This is the front half of a hollow carrying handle on a tabletop console, 2.2 kg with its glove; 3,000 a year. It stands against an upright wall in a recess 172 mm wide; the middle 120 mm of the wall is set back by 16 mm, as room for the fingertips. Take the midpoint between two spigots on that wall as datum: they lie 76 mm to each side, are 7 mm in diameter and 5 mm long, and a ledge runs 11.5 mm below them. The back half meets this one 10 mm from the wall, with a tongue 1.5 mm high whose outer face lies 1.05 mm inside the handle's outline, and its 6 mm screw bosses reach through to the spigots' ends. The closed handle must bear 90 N upward in the middle, leave 25 mm for fingers there, stay within 45 mm above the datum and meet UL 94 V-0.

The lift has to go into the spigots, so each leg gets a sleeve of 7.2 mm bore that slides over one with 0.2 mm of play. The bore widens toward the joint, which gives draft and lets the back half's boss in.

PC-ABS V0, injection moulded, meets the flame rating and gives sleeves, rebate and curved grip in one piece. The half is an open channel with 2 mm walls. Bonded to its partner it makes a 20 x 20 mm box, which sees about 5 MPa with 90 N in the middle of a 152 mm span.

The rebate is 1.7 mm deep and leaves 0.1 mm for adhesive beside the tongue. At 170 mm wide the handle clears the recess by 1 mm on each side, and its feet clear the ledge by about 1 mm. The arch rises 38 mm above the datum, with 29.5 mm between grip and ledge in the middle. The front edges are rounded to 3.5 mm for the hand.

CAD program (FreeCAD, mm):

```python
"""Handle front. The back half's tongue is bonded in the front half's rebate. The front half's sleeves go over the shell's spigots, and the screws draw the back half's bosses onto these.
X runs along the handle, Y up and Z toward the wall. The joint face lies at z = 0, and the datum, midway between the spigots' roots, at (0, 212, 10)."""

import math
import FreeCAD as App
import Part
from FreeCAD import Vector

DRAFT = 1  # degrees, on moulded walls
SLOPE = math.tan(math.radians(DRAFT))
PIN_SLOPE = math.tan(math.radians(0.7))  # on bosses and in bores
GLUE = 0.05  # bond line
BOX_TOP = 201
HANDLE_W, HANDLE_TOP, HANDLE_R, HANDLE_BAND, HANDLE_DEEP, HANDLE_LEG, HANDLE_WALL = 170, 250, 135, 20, 20, 18, 2
HANDLE_SCREWS = [(x, 212) for x in (-76, 76)]
SPIGOT_D, SPIGOT_PLAY, HANDLE_TONGUE = 7, 0.2, 1.5  # the handle hangs on two spigots of the shell


def corner(x, y, r, start, end):
    """A corner's arc about (x, y), between two angles in degrees."""
    angles = [math.radians(a) for a in (start, (start + end) / 2, end)]
    return Part.Arc(*[Vector(x + r * math.cos(a), y + r * math.sin(a), 0) for a in angles]).toShape()


def handle_outline(inset):
    """An arch on two short legs, made smaller by inset."""
    centre, foot = HANDLE_TOP - HANDLE_R, BOX_TOP + 0.5 + inset
    outer, inner = HANDLE_W / 2 - inset, HANDLE_W / 2 - HANDLE_LEG + inset
    above, below = HANDLE_R - inset, HANDLE_R - HANDLE_BAND + inset
    r, r_armpit = 4.5 - inset, 3 + inset
    # the corner arcs' centres, as heights over the arch's centre
    shoulder = math.sqrt((above - r) ** 2 - (outer - r) ** 2)
    armpit = math.sqrt((below - r_armpit) ** 2 - (inner - r_armpit) ** 2)
    right = [
        (outer - r, centre + shoulder, r, math.degrees(math.atan2(shoulder, outer - r)), 0),
        (outer - r, foot + r, r, 0, -90),
        (inner + r, foot + r, r, -90, -180),
        (inner - r_armpit, centre + armpit, r_armpit, 0, math.degrees(math.atan2(armpit, inner - r_armpit))),
    ]
    left = [(-x, y, radius, 180 - end, 180 - start) for x, y, radius, start, end in reversed(right)]
    corners = [corner(*c) for c in right + left]
    arches = {3: Vector(0, centre + below, 0), 7: Vector(0, centre + above, 0)}
    edges = []
    for i, arc in enumerate(corners):
        start = arc.valueAt(arc.LastParameter)
        following = corners[(i + 1) % len(corners)]
        end = following.valueAt(following.FirstParameter)
        edges.append(arc)
        if i in arches:
            edges.append(Part.Arc(start, arches[i], end).toShape())
        else:
            edges.append(Part.LineSegment(start, end).toShape())
    return Part.Wire(edges)


def handle_body(inset):
    """One half of the handle, lying on its joint face."""
    deep = HANDLE_DEEP / 2 - inset
    top = handle_outline(inset + deep * SLOPE).translated(Vector(0, 0, deep))
    half = Part.makeLoft([handle_outline(inset), top], True, True)
    return half.makeFillet(3.5 - inset, [e for e in half.Edges if e.CenterOfMass.z > deep - 0.01])


deep, floor, bore = HANDLE_DEEP / 2, HANDLE_DEEP / 2 - HANDLE_WALL, (SPIGOT_D + SPIGOT_PLAY) / 2
half = handle_body(0).cut(handle_body(HANDLE_WALL))
rebate = Part.Face(handle_outline(HANDLE_WALL / 2 - GLUE)).extrude(Vector(0, 0, HANDLE_TONGUE + 0.2))
half = half.cut(rebate)
for x, y in HANDLE_SCREWS:
    half = half.fuse(Part.makeCone(bore + 1.3, bore + 1.3 + floor * SLOPE, floor + 0.5, Vector(x, y, 0)))
    half = half.cut(Part.makeCone(bore + deep * PIN_SLOPE, bore, deep, Vector(x, y, 0)))
    half = half.cut(Part.makeCone(bore - 0.1, bore + 0.4, 0.5, Vector(x, y, deep - 0.5)))

result = half.removeSplitter()
Part.show(result)
```
